- Supports the tread of an airless tyre and is the only spring between a small rover and the ground.
- Datum: the tyre's middle plane on the wheel axis.
- Rim inside it: 59 mm across, with a ridge on each side whose foot starts at ±16.6 mm and which rises to 63 mm across.
- Tyre round it: the hollow has a radius of 58 mm in the middle and about 53.8 mm at ±27 mm. The sidewalls' inner faces are at ±29.5 mm, and curve in to ±23.3 mm at 73 mm across, where the beads begin. The beads' inner faces are at ±18.5 mm, from 59 to 71 mm across.
- It is stuffed in through the tyre's 59 mm opening before the rim goes in.
- Load: up to 37 N on one wheel, at up to 250 rpm.
- It may get damp.
- Needed: 1,200 a year.

The insert must fold through a hole about half its own diameter and then recover, which calls for soft foam. A moulded ring follows the curved tread; one cut from sheet would touch it only in places.

The ring is 115.4 mm across and 59.6 mm in the bore, so at its middle it has 0.3 mm of play against both tread and rim, and the tyre isn't pushed out of shape. It is 54 mm wide under the tread and narrows to 32 mm at the rim, to clear the tyre's beads and sit between the ridges. A gap of 2.5 mm at each sidewall, which closes to 1.4 mm at the corner nearest the bead, gives the foam room to bulge.

The mould parts at the middle plane, where the ring is thickest. Its outer and inner faces lean from there towards both sides, so each half releases without slides. The side corners have 3 mm radii.

The part in build123d (millimetres):

```python
"""Tyre insert. The foam ring that carries the tread; its faces lean in from its middle for draft."""

from build123d import *

TYRE_R = 64
LUG_H = 4
CARCASS = 2
SIDEWALL_Z = 31.5
BEAD_W, FOAM_PLAY = 3, 0.3
RIM_Z = 24
LIP_R = 34
LIP_T = 2.5
SEAT_R = 29.5
RIDGE_W = 1.5
BEAD_Z = RIM_Z - LIP_T

top, inner = TYRE_R - LUG_H - CARCASS - FOAM_PLAY, SEAT_R + FOAM_PLAY
between_ridges, side = BEAD_Z - BEAD_W - RIDGE_W - 1, SIDEWALL_Z - CARCASS - 2.5
with BuildPart() as insert:
    with BuildSketch(Plane.XZ) as section:
        Polygon((inner, 0), (top, 0), (top - 1.2, 15), (top - 4.2, side), (LIP_R + 7, side), (LIP_R + 3, between_ridges), (inner + 0.4, between_ridges), align=None)
        fillet(section.vertices().filter_by_position(Axis.Y, between_ridges, side), 3)
    revolve(axis=Axis.Z)
    mirror(about=Plane.XY)

result = insert.part
```
